The operating buttons at a mobile robot's rear sit in a recess, so that they don't catch on racks. This part forms it, behind a window in the plastic cover. Depths are from the cover's outer face at the window's middle.

- Window: 130 × 60 mm, 9 mm corners; wall 3.5 mm thick, bowed to a radius of about 674 mm and leaning in by 2.5°.
- Controls, for 22 mm panel holes: one stop button (40 mm collar, 22 mm high), one selector (28 mm across), two push buttons (25 mm across).
- Nothing may stand out beyond the cover. The stop button needs finger room and must be apart from the rest.
- The controls' bodies reach 18 mm behind their mounting face. A battery lies 59 mm deep at the middle and 44 mm at the outboard end.
- No fixings visible from outside.
- 1,000 a year, wiped down often.

Depth is squeezed from both sides. The stop button is 22 mm high, so the floor must lie at least that deep. But the bowed cover falls back toward the side, and with the floor at 22 mm the stop button's crown would stand 1 mm proud, which misses the limit. So I set the floor at 24 mm: the crown lies about 1 mm inside the cover, and the controls end at 24 + 18 = 42 mm, short of the battery at 44.

The stop button sits alone, 38 mm outboard of the middle, with about 6 mm between its collar and the nearest side. The selector is 44 mm away from it, and the two push buttons stand one above the other at the inboard end. All four holes are 22.3 mm.

The part is moulded in black PC-ABS with 2.5 mm walls. Its sides lean by 3°, so it leaves the mould without slides. A flange, which overlaps the window by about 8 mm at the sides and 4 mm above and below, follows the cover's curve and lean and is bonded behind the window. That hides the joint and needs no screws. The floor's inside corners are rounded to 1.25 mm, which makes them easy to wipe.

CAD program (CadQuery, mm):

```python
"""Rear panel."""

import math
import cadquery as cq

CLEARANCE = 20
BOW_R = 680
LEAN = 2.5
WALL, THIN, BOND = 3.5, 2.5, 0.1  # covers, fittings, glue line
THIN_BLEND = 1.25
ROOT_BLEND = 1
# width, height, corner radius, depth, lean
REAR_PANEL = (130, 60, 9, 24, 3)  # deep enough to keep the stop button's crown inside the bowed cover
FLANGE = (6, 1.5)  # at the sides, above and below
REAR_PANEL_AT = (-148, 157)
BUTTON_HOLE = 22.3
REAR_BUTTONS, MODE_AT, REAR_STOP_AT = [(-45, 14), (-45, -14)], (-6, 0), (38, 0)
LIGHT_L = 102


def tan(angle):
    return math.tan(math.radians(angle))


def grown(size, by):
    """Width, height and corner radius, that much larger all round."""
    return size[0] + 2 * by, size[1] + 2 * by, size[2] + by


def drafted(size, z0, z1, lean, true_at=0):
    """A rounded rectangle that narrows from z0 down to z1 by the angle, and has its size at true_at."""
    w, h, r = grown(size, (z1 - true_at) * tan(lean))
    outline = cq.Sketch().rect(w, h).vertices().fillet(r)
    return cq.Workplane("XY", origin=(0, 0, z1)).placeSketch(outline).extrude(z0 - z1, taper=-lean)


def leaned(z):
    """How far the wall has leaned in at that height."""
    return (z - CLEARANCE) * tan(LEAN)


def behind_wall(radius, z, inset):
    """What lies that far behind a curved wall, seen from a place on it."""
    r, reach = radius - leaned(z), 2 * LIGHT_L
    wide, narrow = r - inset + reach * tan(LEAN), r - inset - reach * tan(LEAN)
    return (
        cq.Workplane("YZ", origin=(0, 0, -r))
        .polyline([(-reach, 0), (-reach, -wide), (reach, -narrow), (reach, 0)])
        .close()
        .revolve(360, (0, 0, 0), (1, 0, 0))
    )


def tub(size, wall=0):
    """The room in a recess, or its outside at that wall; the floor is blended into the sides."""
    w, h, r, depth, lean = size
    body = drafted(grown((w, h, r), wall), 1, -depth - wall, lean, -WALL)
    return body.faces("<Z").edges().fillet(THIN_BLEND + wall)


w, h, r, depth, lean = REAR_PANEL
z = REAR_PANEL_AT[1]
holes = [*REAR_BUTTONS, MODE_AT, REAR_STOP_AT]

recess = (
    drafted(grown((w + 2 * FLANGE[0], h + 2 * FLANGE[1], r), THIN), 0, 2 - depth, 0.6)
    .cut(behind_wall(BOW_R, z, WALL + BOND + THIN))
    .union(tub(REAR_PANEL, THIN))
    .intersect(behind_wall(BOW_R, z, WALL + BOND))
)

# blend the root, where the tub leaves the flange
root = [e for face in recess.faces().vals() for wire in face.innerWires() for e in wire.Edges()]
recess = recess.newObject(root).fillet(ROOT_BLEND)

buttons = (
    cq.Workplane("XY", origin=(0, 0, -depth))
    .pushPoints(holes)
    .circle(BUTTON_HOLE / 2)
    .extrude(-THIN)
)

result = recess.cut(tub(REAR_PANEL)).cut(buttons)
```
